Cover the left wheel well of a robot vacuum and hold its swinging wheel arm down. Sizes are outward from the robot's centreline, forward of the axle, and above the floor.

- Well: 97.5 to 139 outward, −35.5 to 69.8 forward; the chassis ends at height 33.
- Screw posts, 2.3 pilots, height 33: (132.2, −32.7), (139.5, 46), (92, 70.5).
- Tyre: radius 33, 99 to 117 outward, axle at height 33.
- Arm pivot: 53 forward, height 33. Journals 28.4 across at 94.8 to 97.8 outward and 8 across at 133.8 to 136.8; the chassis holds their lower halves.
- Arm lever: 8 wide, 126.3 to 129.8 outward, upright at rest, swings 30 degrees rearward. Stop it at both ends; up to 150 N.
- Spring: 7 across, 128 outward, height 66, rear hook bears at −24.6, 11 N.
- Arm's gear case: 119 to 137 outward, up to height 54.4.
- Arm's finger: 119 to 122 outward, 4 wide, reaches 31 from the pivot, leans 22 degrees forward at rest and swings with the arm.
- Switch for the arm's finger: holes 9.5 apart about (110.5, 37.6).
- Speaker's lead: two 1 mm cores along the roof, 135.3 outward, from 44 to −12 forward; keep it off the spring.
- Ceiling at 73.

50,000 a year.

The housing is an ABS hood with a 1.8 mm roof at height 56.8. Only over the tyre does it rise further, as an arch that leaves 1.7 mm round the tread.

Its walls end at height 33, the pivot's own height, so each saddle is a half bore, open downward. The arm is laid into the chassis and the hood closes over it. The mould opens the same way and needs no slide.

The lever passes through a slot in the roof whose two ends are the stops. The upright lever meets the front end flat: at 150 N on 3.5 × 1.8 mm the pressure is 24 MPa, which ABS bears for a knock. At the rear end the lever leans 30 degrees. It would meet only the upper edge of a square end, which 150 N would crush by about 0.4 mm at a yield of 45 MPa. So that end slopes with the lever, from 34.6 forward at the roof's top to 35.6 at its underside; the lever bears on 3.5 × 2.1 mm, at about 21 MPa. The slot widens upward, so the mould still needs no slide.

The spring's rear hook goes round a 5.2 mm post. Alone, the post would carry 11 N × 9.2 mm, about 8 MPa all the time, so a rib runs through it along the pull. Behind the post the rib also seats the hook; ahead it falls away, because the spring sinks as the lever swings. Two bosses under the roof take the switch's screws, beside a slot for the finger. Three thin walls on the roof guide the speaker's lead past the spring.

CAD program (build123d, mm):

```python
"""Left wheel housing."""

from functools import cache
from math import cos, radians, sin, tan
from build123d import *

WALL = 2
THIN = 1.8
CORNER_R, ROOT_R = 0.9, 0.5  # inside corners between walls, and the roots of ribs
DRAFT = 0.6
BIG_PILOT = 2.3
BIG_CLEAR = 3.3
PILOT = 1.7
BOSS = 4.8
ROOF = 69.5
AXLE_Z = 33
TYRE_R = 33
ARM_X, ARM_DROP = 119, 30  # the gear case is the swing arm; the motor lies on its pivot
WHEEL_STAGES = [(0.5, 12, 48), (0.6, 12, 48), (0.8, 12, 38)]  # module, pinion, wheel: 50.7:1
GEAR_AT = [sum(m * (a + b) / 2 for m, a, b in WHEEL_STAGES[:k]) for k in range(4)]
ARM = GEAR_AT[-1]
CASE_RIM = 10.8
SLEEVE_D = 28.4
TRUNNION_D = 8
LEVER, LEVER_HALF, SPRING_POST, SPRING_D = 33, 4, (128, -22), 7
POST_TOP = AXLE_Z + LEVER + SPRING_D / 2 + 0.1
HOOK_SEAT, RIB_END = AXLE_Z + LEVER - 0.4, 10  # of the rib through the spring's post
WELL = [(97.5, -35.5), (119, -35.5), (139, -21), (139, 33), (134, 36), (134, 69.8), (97.5, 69.8)]
HOOD_TOP, HOOD_SCREWS = 56.8, [((132.2, -32.7), (129.5, -29)), ((139.5, 46), (135, 46)), ((92, 70.5), (97, 69.8))]
DROP_SWITCH, DROP_FINGER, DROP_LEAN = (110.5, 37.6), 31, 22  # a finger on the arm reaches the switch in the last 7 degrees of the drop
WIRE_GUIDES = (132.6, 138)  # on the housing's roof, outboard of the spring
SWITCH_HOLE = 4.75  # subminiature microswitch: two holes 9.5 apart


def rect(x0, x1, y0, y1, r=0):
    with BuildSketch() as sketch:
        with Locations(((x0 + x1) / 2, (y0 + y1) / 2)):
            RectangleRounded(abs(x1 - x0), abs(y1 - y0), r) if r else Rectangle(abs(x1 - x0), abs(y1 - y0))
    return sketch.sketch


def box(half_x, half_y, at=(0, 0), r=0):
    return rect(at[0] - half_x, at[0] + half_x, at[1] - half_y, at[1] + half_y, r)


def disc(d, *centres):
    with BuildSketch() as sketch:
        with Locations(*(centres or [(0, 0)])):
            Circle(d / 2)
    return sketch.sketch


def outline(points, r=0, grow=0):
    with BuildSketch() as sketch:
        Polygon(*points, align=None)
        if grow:
            offset(amount=grow, kind=Kind.INTERSECTION)
        if r:
            fillet(sketch.vertices(), r)
    return sketch.sketch


def bar(a, b, width):
    """A round-ended bar from a to b."""
    with BuildSketch() as sketch:
        SlotCenterPoint(((a[0] + b[0]) / 2, (a[1] + b[1]) / 2), b[:2], width)
    return sketch.sketch


def joined(*sketches):
    with BuildSketch() as sketch:
        for one in sketches:
            add(one)
    return sketch.sketch


def drafted(sketch, base, tip, draft=DRAFT, plane=Plane.XY):
    """The sketch extruded from base to tip, narrowing by the draft."""
    way = plane.z_dir * (1 if tip > base else -1)
    neutral, solids = Plane(plane.origin + plane.z_dir * base, z_dir=way), []
    for face in sketch.faces():
        solid = Solid.extrude(plane.offset(base) * face, way * abs(tip - base))
        solids.append(solid.draft([f for f in solid.faces() if abs(f.normal_at().dot(way)) < 0.5], neutral, draft) if draft else solid)
    return Part(solids)


def pad(sketch, base, tip, draft=DRAFT, plane=Plane.XY):
    add(drafted(sketch, base, tip, draft, plane))


def pocket(sketch, mouth, floor, draft=DRAFT, plane=Plane.XY):
    add(drafted(sketch, mouth, floor, draft, plane), mode=Mode.SUBTRACT)


def holes(d, centres, z0, z1, plane=Plane.XY):
    pocket(disc(d, *centres), z0, z1, 0, plane)


def pilots(d, centres, mouth, floor):
    """Deep cored holes for thread-forming screws: d across at 3 mm from the mouth."""
    pocket(disc(d + 0.06, *centres), mouth, floor)


def cut(solid):
    add(solid, mode=Mode.SUBTRACT)


def corners(solid, hollow=True):
    """The sharp edges of a solid: its inside corners, or else its outside ones."""
    owners = {}
    for face in solid.faces():
        for edge in face.edges():
            owners.setdefault(edge, []).append((face.normal_at(edge @ 0.5), edge % 0.5))
    turn = lambda near, far: near[0].cross(near[1]).dot(far[0]) * (1 if hollow else -1)
    return ShapeList(edge for edge, pair in owners.items() if len(pair) == 2 and turn(*pair) > 0.7)


def level(edges, *heights):
    """Those of the edges that lie flat at one of the heights."""
    return edges.filter_by(lambda edge: any(all(abs((edge @ t).Z - z) < 0.01 for t in (0, 0.3, 1)) for z in heights))


def hood_ears(d):
    return joined(*(joined(disc(d, at), bar(at, wall, 4)) for at, wall in HOOD_SCREWS))


@cache
def make_right_wheel_housing():
    roof, lever_x = HOOD_TOP - THIN, ARM_X + CASE_RIM
    arch = lambda r, x0, x1: drafted(disc(2 * r, (0, AXLE_Z)), x0 - 1, x1 + 1, 0, Plane.YZ) & drafted(rect(x0, x1, -45, 45), AXLE_Z, ROOF)
    dropped = ARM - (HOOD_TOP - AXLE_Z) * tan(radians(ARM_DROP)) - LEVER_HALF / cos(radians(ARM_DROP))
    switch_screws = [(DROP_SWITCH[0] + way * SWITCH_HOLE, DROP_SWITCH[1]) for way in (-1, 1)]
    with BuildPart() as hood:
        pad(outline(WELL, 4, WALL), AXLE_Z, HOOD_TOP)
        add(arch(TYRE_R + 3.5, WELL[0][0] - WALL, ARM_X + 1.2))
        pad(hood_ears(7.4), AXLE_Z, AXLE_Z + WALL, 0)
        pocket(outline(WELL, 2), AXLE_Z, roof)
        cut(arch(TYRE_R + 1.7, WELL[0][0], ARM_X - 0.6))
        fillet(corners(hood.part).filter_by_position(Axis.Z, roof - 0.1, ROOF), CORNER_R)
        slot = outline([(dropped - 0.03 + THIN * tan(radians(ARM_DROP)), roof), (ARM + LEVER_HALF + 0.03, roof), (ARM + LEVER_HALF + 0.03, HOOD_TOP), (dropped - 0.03, HOOD_TOP)])
        pocket(slot, lever_x - 4, lever_x + 0.5, 0, Plane.YZ)  # its ends stop the arm; the rear one slopes with the dropped lever
        # A rib stiffens the roof. Behind the post the spring's hook rests on it; ahead it falls away under the coil, which sinks as the wheel drops
        pad(rect(SPRING_POST[0] - 0.7, SPRING_POST[0] + 0.7, SPRING_POST[1] - 7, RIB_END), HOOD_TOP, HOOK_SEAT)
        slope = outline([(SPRING_POST[1], HOOD_TOP + 4), (RIB_END, HOOD_TOP + 0.8), (RIB_END, POST_TOP), (SPRING_POST[1], POST_TOP)])
        pocket(slope, SPRING_POST[0] - 1, SPRING_POST[0] + 1, 0, Plane.YZ)
        pad(disc(5.2, SPRING_POST), HOOD_TOP, POST_TOP)
        pad(joined(box(0.7, 30, (WIRE_GUIDES[0], 14)), *(box(0.7, 4, (WIRE_GUIDES[1], y)) for y in (-10, 24))), HOOD_TOP, HOOD_TOP + 7.5)
        pad(disc(BOSS, *switch_screws), roof, roof - 6.5)
        fillet(level(corners(hood.part), roof, HOOD_TOP), ROOT_R)
        swing = ARM + (HOOD_TOP - AXLE_Z) * tan(radians(DROP_LEAN - ARM_DROP)), ARM + DROP_FINGER * sin(radians(DROP_LEAN))
        pocket(rect(ARM_X - 0.5, ARM_X + 3.5, swing[0] - 2.7, swing[1] + 2.3), HOOD_TOP, roof, 0)  # for the finger
        holes(SLEEVE_D + 0.3, [(ARM, AXLE_Z)], 94.6, 99, Plane.YZ)
        holes(TRUNNION_D + 0.3, [(ARM, AXLE_Z)], 133, 137, Plane.YZ)
        holes(BIG_CLEAR, [at for at, _ in HOOD_SCREWS], AXLE_Z, AXLE_Z + WALL)
        pilots(BIG_PILOT, [SPRING_POST], POST_TOP, HOOD_TOP)
        pilots(PILOT, switch_screws, HOOD_TOP, roof - 5.5)
    return hood.part


with BuildPart() as hood:
    add(make_right_wheel_housing().mirror(Plane.YZ))

result = hood.part
```
